Background: in a dispensing valve a spring pushes a piston down, and a hand-set sleeve above limits how far it rises. This part lies on the piston between them.

Requirements, in mm above the piston's top face with the valve shut:
- It sits round a stem 4 across.
- The spring, 8 outside and 5.6 inside, stands on it with up to 60 N.
- The sleeve's end, 8.5 inside and 18.9 outside, lands on it when the stroke is set to nil. The piston can press it against the sleeve with 120 N.
- A circlip round it has its top face at 1.6. Its eyes leave a free circle of 11.8, and it may lie any way round.
- At nil stroke the sleeve must stay at least 0.3 above the circlip.
- Dry side of the valve, indoors; 2,000 a year.

The thickness is what matters here. At 2 mm the washer's top stands 0.4 mm above the circlip, so the sleeve lands on the washer first. Cold-rolled 304 stainless sheet holds that thickness well enough, and the disc is laser-cut and tumbled.

It is 11 mm across. That clears the circlip's eyes by 0.4 mm all round, so neither part needs turning into place. It still gives the sleeve a landing from 8.5 to 11 mm across, about 38 mm², on which 120 N is only 3.1 MPa. The 4.3 mm hole runs loosely on the stem and is smaller than the spring's inside, so every coil end is carried.

CAD program (OpenSCAD, mm):

```openscad
// Washer.

$fn = 96;

washer_d = 11;      // clears the circlip's eyes any way round, and keeps the sleeve 0.4 off the circlip at nil stroke
washer_t = 2;
washer_hole = 4.3;

linear_extrude(washer_t)
    difference() {
        circle(d = washer_d);
        circle(d = washer_hole);
    }
```
